A dark window closes the face of a toy robot and lets a blue 5 mm lamp glow through. It drops into a pocket in the head. Taking the lamp's axis and the pocket's floor as datum, the pocket's half outline runs through (12.5, -13.7), (19.4, -8.5), (21.6, 2.5), (21, 9.7) and (10, 12.1) mm, with its corners rounded to 2.5 mm. A chin tab 10 mm wide stands into its lower edge, up to Y -12.3. The head's skin lies about 14 mm above the floor in the middle and 4 to 7 mm at the sides. Two 2.3 x 8 mm screws come through the 1.4 mm floor at X ±11, Y 0, and the lamp's tip stands 6.2 mm above it. It must survive indoor drops and show no fixing from outside. The yearly need is 100,000.

The piece has to be clear enough for a lamp, dark when the lamp is off, and tough in a fall. Smoked polycarbonate does all three, and a polished cavity gives the gloss without a later step.

Outside, it follows the head's curve 0.2 mm below the skin. It starts 0.2 mm inside the pocket's outline all round and narrows outward for draft. A notch clears the chin tab.

A solid block 14 mm thick would sink and cool slowly, so it is hollowed from behind to a 1.4 mm wall, which also makes room for the lamp. Two bosses, about 5 mm wide, reach back to the pocket's floor. Of each 8 mm screw, 1.4 mm lies in that floor and 6.6 mm enters the boss. The last 1.8 mm is its point, so about 4.8 mm of full thread holds, twice the screw's diameter. The pilots stop short of the outer wall, so the face stays unbroken. They are 2 mm at the mouth and narrow by draft to 1.9 mm where the full thread ends, which averages the usual 0.85 of the screw's diameter for polycarbonate, or 1.95 mm. A pilot of 1.85 mm, which suits ABS, would narrow to about 1.75 mm. That is 0.1 to 0.2 mm too tight here, as polycarbonate can crack round a forced thread.

CAD program (CadQuery, mm):

```python
"""Visor. Z points out of the face, from the plane where the head's halves part.
The brief's datum lies at X 0, Y 274.5 (the lamp's axis) and Z 13.5 (the pocket's floor)."""

import math
import cadquery as cq

WALL = 1.4
DRAFT, BOSS_DRAFT, SKIN_DRAFT = 0.8, 0.6, 1.5
TALL = 45  # ribs and bosses run up into the shell
PILOT_D = 2.0  # at the mouth; with draft it averages 0.85 of the 2.3 mm screw along the thread, for polycarbonate
POST_D = 4.8
HEAD_BASE, HEAD_TOP = 248.6, 300.5
HEAD_ROWS = ((HEAD_BASE, 18, 21, 2.2), (250.5, 21.2, 23.6, 2.2), (254, 23.6, 25, 2.2), (261, 25.6, 26.6, 2.3), (273, 27.2, 27.5, 2.4), (283, 26.4, 26.2, 2.4))
HEAD_CROWN = (HEAD_TOP - HEAD_ROWS[-1][0], 21.4, 21.4, 21.2)
EAR_Y = 274.5
VISOR = ((12.5, 260.8), (19.4, 266), (21.6, 277), (21, 284.2), (10, 286.6))
VISOR_FLOOR, VISOR_SCREWS = 13.5, ((-11, EAR_Y), (11, EAR_Y))
CHIN_TAB = ((5.2, 256.5), (4.7, 262))


def tan(degrees):
    return math.tan(math.radians(degrees))


def both(points):
    """An outline from its right half, given from the bottom up."""
    return (*points, *((-x, y) for x, y in reversed(points) if x))


def contour(points, z, grow, r):
    """The outline at height z, its corners rounded by r, then grown all round."""
    return cq.Workplane("XY", origin=(0, 0, z)).polyline(points).close().offset2D(-r).offset2D(r + grow).val()


def prism(points, z0, z1, grow, r, draft=DRAFT):
    """The outline drawn from z0, where it holds, to z1; it narrows on the way by the draft."""
    levels = ((z0, grow), (z1, grow - abs(z1 - z0) * tan(draft)))
    return cq.Workplane(obj=cq.Solid.makeLoft([contour(points, *level, r) for level in levels], True))


def closing(row, depth, in0, in1, down):
    """Rows that round off an end over depth: both edges come in, and the crown comes down."""
    y, x0, x1, high, *rest = row
    last = math.radians(82)
    turns = [(math.sin(last * k / 8) / math.sin(last), (1 - math.cos(last * k / 8)) / (1 - math.cos(last))) for k in range(1, 9)]
    return [(y + depth * on, x0 + in0 * off, x1 - in1 * off, high - down * off, *rest) for on, off in turns]


def strides(rows):
    return [math.hypot(b[0] - a[0], max(abs(v - u) for u, v in zip(a[1:4], b[1:4]))) for a, b in zip(rows, rows[1:])]


def evened(rows, step):
    """Rows at even steps, on curves that pass through the given ones and never overshoot them."""
    steps = strides(rows)
    rates = [[(v - u) / h for u, v in zip(a, b)] for a, b, h in zip(rows, rows[1:], steps)]
    slopes = [rates[0], *([2 * p * q / (p + q) if p * q > 0 else 0 for p, q in zip(a, b)] for a, b in zip(rates, rates[1:])), rates[-1]]
    run = [0]
    for h in steps:
        run.append(run[-1] + h)
    count, out = max(round(run[-1] / step), 8), []
    for i in range(count + 1):
        s = run[-1] * i / count
        k = max(j for j in range(len(steps)) if run[j] <= s)
        t, h = (s - run[k]) / steps[k], steps[k]
        out.append([(1 + 2 * t) * (1 - t) ** 2 * a + t * (1 - t) ** 2 * h * p + t * t * (3 - 2 * t) * b + t * t * (t - 1) * h * q
                    for a, b, p, q in zip(rows[k], rows[k + 1], slopes[k], slopes[k + 1])])
    return out


def walled(rows, wall):
    """The rows one wall further in."""
    first, last = rows[0][0], rows[-1][0]
    out = []
    for row in rows:
        y = first + wall + (row[0] - first) * (last - first - 2 * wall) / (last - first)
        near = [(r, math.sqrt(max(wall ** 2 - (r[0] - y) ** 2, 0))) for r in rows if abs(r[0] - y) <= wall + 1e-6]
        out.append((y, -min(-r[1] - w for r, w in near), min(r[2] - w for r, w in near), min(r[3] - w for r, w in near), *row[4:]))
    return out


def arch(row, base, tilt):
    """A section that stands on the parting: two quarter superellipses that lean in by the draft and meet at the crown."""
    y, x0, x1, high, full0, full1, crown = row
    middle, high, poles = x0 + (x1 - x0) * crown, high - base, []
    for edge, full in ((x0, full0), (x1, full1)):
        u = [math.cos(k * math.pi / 8) ** (2 / full) for k in range(4)] + [0]
        fill = 3 / (2 + u[1])
        lean = math.copysign(min(high * tan(SKIN_DRAFT), abs(edge - middle) / 3), edge - middle)
        quarter = [(1, 0), (1, fill * u[3] / 3), *((fill * u[k], fill * u[4 - k]) for k in range(1, 5))]
        poles.append([cq.Vector(middle + (edge - middle - lean * v) * w, y + tilt * (base + high * v), base + high * v) for w, v in quarter])
    p = poles[0] + poles[1][-2::-1]
    # the points where the cubic pieces of the curve with these poles meet
    knots = [
        p[0],
        p[1] * (1 / 4) + p[2] * (7 / 12) + p[3] * (1 / 6),
        *((p[k] + p[k + 1] * 4 + p[k + 2]) * (1 / 6) for k in range(2, 7)),
        p[7] * (1 / 6) + p[8] * (7 / 12) + p[9] * (1 / 4),
        p[10],
    ]
    tangents = [(p[1] - p[0]) * 3, (p[10] - p[9]) * 3]
    curve = cq.Edge.makeSpline(knots, tangents=tangents, parameters=[float(k) for k in range(9)], scale=False)
    return cq.Wire.assembleEdges([curve, cq.Edge.makeLine(p[10], p[0])])


def eased(rows, reach):
    """Each row as the mean of its neighbours, which takes the kinks out."""
    spans = [rows[k - n:k + n + 1] for k in range(len(rows)) for n in [min(reach, k, len(rows) - 1 - k)]]
    return [[sum(column) / len(span) for column in zip(*span)] for span in spans]


def half(rows, wall, end, step=2.6):
    """Half of a smooth body along Y, through rows (y, x0, x1, depth, fullness at x0 and x1, place of the crown).
    end rounds it off beyond the last row. With a wall: the room inside, which reaches past the parting."""
    rows = list(rows) + closing(rows[-1], *end)
    rows = eased(evened(rows, step / 12), 9)
    rows = evened(eased(evened(walled(rows, wall), step / 12), 6) if wall else rows, step)
    first, last = rows[0][0], rows[-1][0]
    arches = [arch(r, -1 if wall > 0 else 0, tan(SKIN_DRAFT) * (first + last - 2 * r[0]) / (last - first)) for r in rows]
    return cq.Solid.makeLoft(arches)


def centred(rows):
    return tuple((y, -wide, wide, high, full, full, 0.5) for y, wide, high, full in rows)


def roof(room, x, y):
    """The height of a room at a place."""
    line = cq.Edge.makeLine(cq.Vector(x, y, 0), cq.Vector(x, y, TALL))
    return max(v.Z for v in line.intersect(room).Vertices())


def boss(at, d):
    """A round that hangs from the shell down to the parting."""
    return cq.Solid.makeCone(d / 2, d / 2 + TALL * tan(BOSS_DRAFT), TALL, cq.Vector(*at, 0))


def pilot(at, mouth, end):
    """The hole for a thread-forming screw, with its lead-in and draft."""
    r = PILOT_D / 2
    profile = ((0, mouth - 1), (r + 0.3, mouth - 1), (r + 0.3, mouth), (r, mouth + 0.4), (r - (end - mouth) * tan(BOSS_DRAFT), end), (0, end))
    return cq.Workplane("XZ", origin=(*at, 0)).polyline(profile).close().revolve(360, (0, 0, 0), (0, 1, 0))


def skull(wall=0.0):
    return half(centred(HEAD_ROWS), wall, HEAD_CROWN)


def pane(outline, floor, wall):
    """The plug of a pane that sits in a pocket, or the room in it."""
    return prism(both(outline), floor - bool(wall), TALL, -0.2 - wall, 2.5)


def visor_body(wall=0.0):
    """The pane is notched for the chin's tab."""
    notch = prism(both(CHIN_TAB), VISOR_FLOOR - 2, TALL, 0.4 + wall, 1, -DRAFT)
    return pane(VISOR, VISOR_FLOOR, wall).cut(notch).intersect(cq.Workplane(obj=skull(0.2 + wall)))


room = visor_body(WALL)
for at in VISOR_SCREWS:
    room = room.cut(cq.Workplane(obj=boss(at, POST_D)))

visor = visor_body().cut(room)
inside = skull(0.2 + WALL)
for at in VISOR_SCREWS:
    visor = visor.cut(pilot(at, VISOR_FLOOR, roof(inside, *at) - 0.3))

result = visor
```
